Each track roller of a mower is 96 mm wide and turns on two sealed 25 × 47 × 12 mm ball bearings, flush with its sides, and one of these pieces sits at each end between bearing and side plate. The plates' inner faces are 121.3 mm apart, and a 20 mm axle bolt draws them together through the inner rings, which are 32 mm across outside and held apart by a tube. The roller has to go in sideways between the plates with both pieces already in place and about 0.6 mm to spare. One roller may carry 1.9 kN on a stone, half of that at each end, in wet dirt. The yearly need is 3,600.

The fitter has no hand free between the plates, so the piece must stay in the bearing by itself. A spigot of 24.96 mm in the 25 mm bore does that. At 3,600 a year it is turned straight off the bar, in free-cutting steel, and zinc-plated.

The spigot is 11.5 mm deep, half a millimetre short of the bearing's width. The clamping force therefore passes through the shoulder and the inner ring, and the spigot never touches the tube. The shoulder is 31 mm across, so it presses only on the 32 mm inner ring and stays off the seal.

Outside the bearing it is 12.35 mm long: 96 + 2 × 12.35 = 120.7 mm, which leaves 0.6 mm. The 20.5 mm bore passes the axle. With 950 N at each end, the pressure on the axle is 950 / (20 × 11.5) = 4 MPa.

The part in build123d (millimetres):

```python
"""Wheel spacer."""

import math
from build123d import *

PLATE = 6.35
WHEEL_WIDE = 96
WHEEL_BORE = 32
WHEEL_PLAY = 0.6
AXLE_D = 20
WHEEL_BEARING = (25, 32, 47, 12)
CHANNEL_WIDE = 134


def rounded(points, radii=0, close=True):
    """A line through points, its corners rounded by one radius or by one each."""
    points = [Vector(p) for p in points]
    radii = radii if isinstance(radii, (list, tuple)) else [radii] * len(points)
    corners = []
    for k, (p, r) in enumerate(zip(points, radii)):
        if not r or not close and k in (0, len(points) - 1):
            corners.append((p,))
            continue
        a, b = (points[k - 1] - p).normalized(), (points[(k + 1) % len(points)] - p).normalized()
        half = math.radians(a.get_angle(b)) / 2
        corners.append((p + a * r / math.tan(half), p + (a + b).normalized() * (r / math.sin(half) - r), p + b * r / math.tan(half)))
    edges = []
    for k, corner in enumerate(corners):
        if len(corner) == 3:
            edges.append(Edge.make_three_point_arc(*corner))
        if close or k < len(corners) - 1:
            edges.append(Edge.make_line(corner[-1], corners[(k + 1) % len(corners)][0]))
    return Wire(edges)


def outline(points, radii=0):
    return Face(rounded(points, radii))


def turned(*section):
    """A round piece from its half section (diameter, z)."""
    with BuildPart() as part:
        with BuildSketch(Plane.XZ):
            add(outline([(d / 2, z) for d, z in section]))
        revolve(axis=Axis.Z)
    return part.part


SPACER = (AXLE_D + 0.5, WHEEL_BORE - 1)
across_cheeks = CHANNEL_WIDE

(bore, d), spigot, deep = SPACER, WHEEL_BEARING[0] - 0.04, WHEEL_BEARING[3] - 0.5
long = (across_cheeks - WHEEL_WIDE - WHEEL_PLAY) / 2 - PLATE

result = turned((bore + 1, -deep), (spigot - 1, -deep), (spigot, 0.5 - deep), (spigot, 0), (d, 0), (d, long - 1), (d - 2, long), (bore + 1, long),
              (bore, long - 0.5), (bore, 0.5 - deep))
```
